The backbone of a scrubber's squeegee closes the suction channel between two curved blades from above and carries everything on the bar. Datum: midway between the two clamping knobs; distances rearward unless noted.

- Knobs: M6, 58 mm to each side, clamping a flat arm on top.
- Underside 45 mm above the floor.
- Blades hang from two ribs that reach 222 mm to each side. The rear rib's outer face has 560 mm radius and lies 59 mm back at the middle; the front one's has 1,400 mm and lies 22 mm back. Both centres are ahead. Blade and clamping band add 4 mm outside each face.
- Suction stub: 29 mm bore, 40.5 mm back.
- Two 40 mm wheels run 73 mm back on M6 shoulder screws, their inner faces 140 mm to each side. They share 55 N.
- Two upright 60 mm guard rollers, also on M6 screws: 22 mm ahead, 227.5 mm to each side.
- Handled with bare wet hands.
- 300 a year.

Nearly all of this lies in one plane, so I cut it from a single 6 mm sheet of stainless 304. The sheet is thick enough to tap M6 for knobs, rollers and wheels, and it stands water and detergent bare.

The front and back edges follow the two blade curves, 4.5 mm outside the ribs' faces, so the plate roofs over blades and bands as well. A flat land in the middle takes the arm; rounded tabs at the ends take the guard rollers, which reach 257.5 mm to each side and so meet a wall before the blades do. A 28 mm hole opens into the suction stub.

The wheels need upright faces. Two ears, 26 mm wide, are part of the same blank and are bent down, ending 10 mm above the floor. That saves two welded brackets.

Hands grip this plate whenever the blades are changed, so its outline is brushed to a 0.3 mm edge break on both sides. That break runs only along the faces: a square corner would stay sharp through the full 6 mm and could cut a wet hand. So the cutting outline rounds all ten outward corners, four at the plate's ends and six on the ears and their roots, to 2 mm.

CAD program (build123d, mm):

```python
"""Squeegee plate. X forward, Y left, Z up; the origin is on the floor, 338 ahead of the middle between the knobs."""

import math
from build123d import *

SIDES = (1, -1)  # left, right
UP = (0, 0, 1)
AHEAD = (1, 0, 0)
PLATE = 6
DECK_BEND = 11.5
BAR_Z = 45
BLADE_T = 3
BAND_T = 1.5
BAR_TOP = BAR_Z + PLATE
EDGE_BREAK = 0.3  # on the plate and the bands, which a hand grips to change the blades
CORNER_R = 2  # on the plate's outward corners, which the edge break doesn't reach
REAR_ARC = (-397, 560)
FRONT_ARC = (-360, 1400)
BLADE_HALF = 248
END_GUARD_AT, TRAIL_AT, TRAIL_D = (-316, 227.5), (-411, 140), 40
SPIGOT_X = -378.5
PIPE_D = 32
KNOB_AT = (-338, 58)


def polar(r, degrees, x=0, y=0):
    return x + r * math.cos(math.radians(degrees)), y + r * math.sin(math.radians(degrees))


def both(*points):
    """Each point on the left and on the right."""
    return [(x, side * y) for x, y in points for side in SIDES]


def outline(points, plane=Plane.XY):
    """A closed outline through (u, v) or (u, v, corner radius)."""
    corners = []
    for before, p, after in zip([points[-1], *points], points, [*points[1:], points[0]]):
        at = Vector(*p[:2])
        a, b = (Vector(*before[:2]) - at).normalized(), (Vector(*after[:2]) - at).normalized()
        r, half = p[2] if len(p) > 2 else 0, math.radians(a.get_angle(b)) / 2
        corners.append((at + a * (r / math.tan(half)), at + (a + b).normalized() * (r / math.sin(half) - r), at + b * (r / math.tan(half))) if r else (at,))
    with BuildSketch(plane) as sketch:
        with BuildLine():
            for corner, following in zip(corners, [*corners[1:], corners[0]]):
                if len(corner) == 3:
                    ThreePointArc(*corner)
                if (corner[-1] - following[0]).length > 1e-6:
                    Line(corner[-1], following[0])
        make_face()
    return sketch.sketch


def bent(points, t, r, plane):
    """The section of bent sheet: one face runs through the points, the metal lies to its left; r inside, or a point's own."""
    ways = [(Vector(*b[:2]) - Vector(*a[:2])).normalized() for a, b in zip(points, points[1:])]
    near, far = [], []
    for p, a, b in zip(points, [ways[0], *ways], [*ways, ways[-1]]):
        shift = Vector(-a.Y - b.Y, a.X + b.X) * (t / (1 + a.dot(b)))
        turn, inside = a.cross(b).Z, p[2] if len(p) > 2 else r
        radii = (0, 0) if abs(turn) < 1e-9 else (inside + t, inside) if turn > 0 else (inside, inside + t)
        near.append((p[0], p[1], radii[0]))
        far.append((p[0] + shift.X, p[1] + shift.Y, radii[1]))
    return outline(near + far[::-1], plane)


def circles(points, d, plane=Plane.XY):
    with BuildSketch(plane) as sketch:
        with Locations(*points):
            Circle(d / 2)
    return sketch.sketch


def pierce(sketch, reach=800):
    extrude(sketch, amount=reach, both=True, mode=Mode.SUBTRACT)


def on_arc(arc, out, along):
    """A point of a rib's arc, so far out from its radius and so far round from the middle."""
    x, r = arc
    return polar(r + out, 180 - math.degrees(along / r), x + r)


def arc_span(arc, half=BLADE_HALF):
    return arc[1] * math.asin(half / arc[1])


def squeegee_plate_blank():
    """Roofs the suction channel; two ears behind it carry the trailing wheels."""
    lap, (x, y) = BLADE_T + BAND_T, TRAIL_AT
    ear = [(y, TRAIL_D / 2 - 10), (y, BAR_TOP), (y - 36, BAR_TOP)]
    root = 36 - PLATE - DECK_BEND - 1  # it ends 1 short of the ear's bend
    with BuildPart() as part:
        with BuildSketch(Plane.XY.offset(BAR_Z)):
            with BuildLine():
                rear = ThreePointArc(*(on_arc(REAR_ARC, lap, k * arc_span(REAR_ARC)) for k in (-1, 0, 1)))
                front = ThreePointArc(*(on_arc(FRONT_ARC, -lap, k * arc_span(FRONT_ARC)) for k in (-1, 0, 1)))
                for end in (0, 1):
                    Line(rear @ end, front @ end)
            make_face()
            with Locations(*both((END_GUARD_AT[0] - 12, END_GUARD_AT[1]))):
                SlotOverall(48, 24)
            with Locations((KNOB_AT[0] - 8, 0)):
                RectangleRounded(46, 2 * KNOB_AT[1] + 40, 12)
            with Locations(*both((x + 6, y - 36 + root / 2))):
                Rectangle(40, root)
        extrude(amount=PLATE, dir=UP)
        for side in SIDES:
            extrude(bent([(side * u, v) for u, v in ear][::side], PLATE, DECK_BEND, Plane.YZ.offset(x - 14)), amount=26, dir=AHEAD)
        upright = part.edges().filter_by(Axis.Z).group_by(Axis.Z)[-1].sort_by(Axis.Y)  # through the flat sheet, from right to left
        ear_tips = part.edges().filter_by(Axis.Y).group_by(Axis.Z)[0]
        fillet([*upright[:2], *upright[-2:], *upright.group_by(Axis.X)[0], *ear_tips], CORNER_R)  # the plate's ends, the ears' roots and tips
        pierce(circles([(SPIGOT_X, 0)], PIPE_D - 4))
        pierce(circles(both(KNOB_AT, END_GUARD_AT), 6))
        pierce(circles([(x, TRAIL_D / 2)], 6, Plane.XZ))
    return part.part


blank = squeegee_plate_blank()
t = PLATE

with BuildPart() as part:
    add(blank)
    holes = [edge for face in part.faces() for wire in face.inner_wires() for edge in wire.edges()]
    normals = {}
    for face in part.faces():
        for edge in face.edges():
            normals.setdefault(edge, []).append(face.normal_at(edge @ 0.5))
    chamfer([edge for edge, ways in normals.items() if abs(ways[0].dot(ways[-1])) < 0.5 and abs(edge.length - t) > 0.01 and edge not in holes], EDGE_BREAK)

result = part.part
```
